- The driven one of two plates that join a robot's upper arm to its forearm. Datum: elbow axis; x toward the forearm's fixing at x = 84; z outward from the arm's middle. Angles run from x, counter-clockwise as seen from the arm's middle.
- Drive output: face at z = 30, 32 mm across; six M4 threads on a radius of 12 from -30°, and three 4 mm pins, 2.5 high, at 60°, 180° and 300°. Round it lies a fixed ring with a 36 mm bore.
- The upper arm's side sweeps past up to z = 32.5.
- Forearm: sheet face at z = 32.5. A spigot, 19.8 across, reaches z = 35. Round it, on a radius of 15, are four M3 threads from -60° and two holes for 4 mm spring pins at -15° and 165°.
- Each end takes a 40 mm cover disc on a central M4 thread.
- Torque: 36 N m peak, all through this plate.
- 300 a year.

All the elbow's torque crosses this plate, so both ends pass it by pins and use the screws to clamp. At the drive, three pins take 36 / 0.012 / 3 = 1,000 N each; at the forearm, two spring pins take 1,200 N each.

The plate is 8 mm of 6061, 49 mm wide with round ends, its inner face at z = 33 to clear the upper arm. A 34 mm boss reaches in through the fixed ring to the output. At the forearm a 38 mm pad stands 0.46 mm proud, so it bears on the sheet and nowhere else.

Two opposed triangular windows lighten it. They leave rims of 7 mm, and bending stress beside them is about 20 MPa, so there is ample margin.

Screw heads are sunk, and a shallow 41 mm recess at each end seats the cover disc. The inner face is milled first, with boss and seats together, then the outer one in soft jaws.

CAD program (build123d, mm):

```python
"""Elbow plate left. Outward is -z here: the brief's z = 30 is z = -30. Angles are as in the brief."""

import math
from build123d import *

LEFT = -1
ELBOW_L, ELBOW_ANGLE = 84, 60
CLEAR = {2: 2.4, 3: 3.4, 4: 4.5}
COUNTERBORE = {3: (6, 3.5), 4: (7.5, 4.5)}  # across, deep
LEAD_IN = 0.4
BIG_BOLT_R = 12
BIG_PIN_D = 4
SMALL_BOLT_R = 13.5
SMALL_PIN_D = 3
PIN_HOLE = 3.5
PLATE_T = 8
CHEEK_Z = 33
EDGE, WINDOW_EDGE, WINDOW_R = 2, 0.8, 2.5
BOSS_D, BOSS_H, IDLER_BOSS_D = 34, 3, 31
BEARING_D = 26
BEARING_W = 5
BEARING_SEAT_D = BEARING_D + 0.01
BEARING_SEAT = BEARING_W + 0.35  # the outer ring floats: the actuator's own bearing holds the joint endwise
CAP_SEAT_D = 41
CAP_SEAT = 0.3
ELBOW_R, ELBOW_WINDOW, ELBOW_WINDOW_AT, ELBOW_WINDOW_BASE = 24.5, 30, 10.5, 17.5
SPACER_D = 38
SPACER_BOLT_R = 15
SPACER_SPIGOT_D = 20
SPACER_SEAT = 2.3
ELBOW_PIN_D = 4
ELBOW_PIN_ANGLES = (45, 225)
SHEET_T = 3.04
INSIDE = 29.5
OUTSIDE = INSIDE + SHEET_T


def polar(r, angle, centre=(0, 0)):
    return centre[0] + r * math.cos(math.radians(angle)), centre[1] + r * math.sin(math.radians(angle))


def ring(r, count, start=0, centre=(0, 0)):
    return [polar(r, start + 360 / count * k, centre) for k in range(count)]


def spots(points, z, way=1):
    """Places on the face at z that looks along way."""
    return [Location((x, y, z), (0 if way > 0 else 180, 0, 0)) for x, y in points]


def prism(sketch, z0, z1, mode=Mode.ADD):
    extrude(Pos(0, 0, min(z0, z1)) * sketch, abs(z1 - z0), dir=(0, 0, 1), mode=mode)


def rounds(points, d, z0, z1, mode=Mode.ADD):
    with Locations(*spots(points, (z0 + z1) / 2)):
        Cylinder(d / 2, abs(z1 - z0), mode=mode)


def bores(points, d, z0, z1):
    rounds(points, d, z0, z1, Mode.SUBTRACT)


def holes(places, d, depth):
    with Locations(*places):
        Cylinder(d / 2, depth, align=(Align.CENTER, Align.CENTER, Align.MAX), mode=Mode.SUBTRACT)


def countersinks(places, d, deep=None):
    with Locations(*places):
        Cone(d / 2 - (deep or d / 2 - 1), d / 2, deep or d / 2 - 1, align=(Align.CENTER, Align.CENTER, Align.MAX), mode=Mode.SUBTRACT)


def counterbored(places, size, depth):
    holes(places, CLEAR[size], depth)
    holes(places, *COUNTERBORE[size])


def spigot(centre, d, z0, z1):
    """A round boss from z0 with a lead-in at its end z1."""
    way = math.copysign(1, z1 - z0)
    rounds([centre], d, z0, z1 - way * LEAD_IN)
    with Locations(*spots([centre], z1, way)):
        Cone(d / 2, d / 2 - LEAD_IN, LEAD_IN, align=(Align.CENTER, Align.CENTER, Align.MAX))


def seat(centre, d, mouth, floor):
    """A round seat with a lead-in at its mouth."""
    bores([centre], d, mouth, floor)
    countersinks(spots([centre], mouth, mouth - floor), d + 2 * LEAD_IN, LEAD_IN)


def level(part, z):
    return max((f for f in part.faces().filter_by(Plane.XY) if abs(f.center().Z - z) < 1e-4), key=lambda f: f.area)


def polygon(corners, r=0):
    with BuildSketch() as shape:
        with BuildLine():
            Polyline(*corners, close=True)
        make_face()
        if r:
            fillet(shape.vertices(), r)
    return shape.sketch


OUTPUTS = {"large": (BIG_BOLT_R, 4, BIG_PIN_D), "small": (SMALL_BOLT_R, 3, SMALL_PIN_D)}


def output_holes(kind, centre, start, way):
    """Screw and pin holes of a piece that lies on an output; way: the sign of z along which that output looks."""
    r = OUTPUTS[kind][0]
    return ring(r, 6, start, centre), ring(r, 3, start + 30 * way, centre)


def cut_output_holes(kind, centre, start, face, back, pin_hole=PIN_HOLE):
    """face lies on the output; the screws' heads are sunk from back."""
    way, (_, size, pin_d) = math.copysign(1, back - face), OUTPUTS[kind]
    screws, pins = output_holes(kind, centre, start, way)
    counterbored(spots(screws, back, way), size, abs(back - face))
    holes(spots(pins, face, -way), pin_d, pin_hole)


ELBOW_START = 30


def side_plate(outline, windows, side):
    """The plate's blank: chamfered round its outline and its windows on the outer face."""
    outer = side * (CHEEK_Z + PLATE_T)
    with BuildPart() as plate:
        prism(outline, side * CHEEK_Z, outer)
        chamfer(level(plate.part, outer).outer_wire().edges().filter_by(lambda e: not square_edge(e)), EDGE)
        for window in windows:
            prism(window, side * CHEEK_Z, outer, Mode.SUBTRACT)
        chamfer([e for wire in level(plate.part, outer).inner_wires() for e in wire.edges()], WINDOW_EDGE)
    return plate.part


def square_edge(edge):
    """A straight edge along y = 0, which would be left square; this plate has none."""
    return edge.geom_type == GeomType.LINE and abs(edge.start_point().Y) + abs(edge.end_point().Y) < 1e-6


def cap_seat(centre, side):
    outer = side * (CHEEK_Z + PLATE_T)
    bores([centre], CAP_SEAT_D, outer, outer - side * CAP_SEAT)
    bores([centre], 4, outer, side * (CHEEK_Z - BOSS_H))


def joint_hub(kind, centre, start, side):
    """The left plate is screwed to the actuator's output; the right one holds the idler bearing."""
    face = side * (CHEEK_Z - BOSS_H)
    spigot(centre, BOSS_D if side == LEFT else IDLER_BOSS_D, side * CHEEK_Z, face)
    cap_seat(centre, side)
    if side == LEFT:
        cut_output_holes(kind, centre, start, face, side * (CHEEK_Z + PLATE_T - CAP_SEAT))
    else:
        seat(centre, BEARING_SEAT_D, face, face + BEARING_SEAT)


ELBOW_END = (ELBOW_L, 0)  # the elbow plates are drawn along their own x
ELBOW_SCREWS, ELBOW_PINS = ring(SPACER_BOLT_R, 4, -ELBOW_ANGLE, ELBOW_END), [polar(SPACER_BOLT_R, angle - ELBOW_ANGLE, ELBOW_END) for angle in ELBOW_PIN_ANGLES]


def elbow_outline():
    with BuildSketch() as outline:
        with Locations((ELBOW_L / 2, 0)):
            SlotCenterToCenter(ELBOW_L, 2 * ELBOW_R)
    return outline.sketch


def elbow_windows():
    half, base = ELBOW_WINDOW / 2, -ELBOW_WINDOW_BASE
    window = polygon([(ELBOW_WINDOW_AT - half, base), (ELBOW_WINDOW_AT + half, base), (ELBOW_WINDOW_AT, base + half * math.sqrt(3))], WINDOW_R)
    return [Location((ELBOW_L / 2, 0), turn) * window for turn in (0, 180)]


side = LEFT

with BuildPart() as plate:
    add(side_plate(elbow_outline(), elbow_windows(), side))
    joint_hub("large", (0, 0), ELBOW_START - ELBOW_ANGLE, side)
    rounds([ELBOW_END], SPACER_D, side * CHEEK_Z, side * OUTSIDE)  # the pad that bears on the forearm
    cap_seat(ELBOW_END, side)
    seat(ELBOW_END, SPACER_SPIGOT_D, side * OUTSIDE, side * (CHEEK_Z + SPACER_SEAT))
    counterbored(spots(ELBOW_SCREWS, side * (CHEEK_Z + PLATE_T - CAP_SEAT), side), 3, PLATE_T + 1)
    bores(ELBOW_PINS, ELBOW_PIN_D, side * OUTSIDE, side * (CHEEK_Z + PLATE_T))

result = plate.part
```
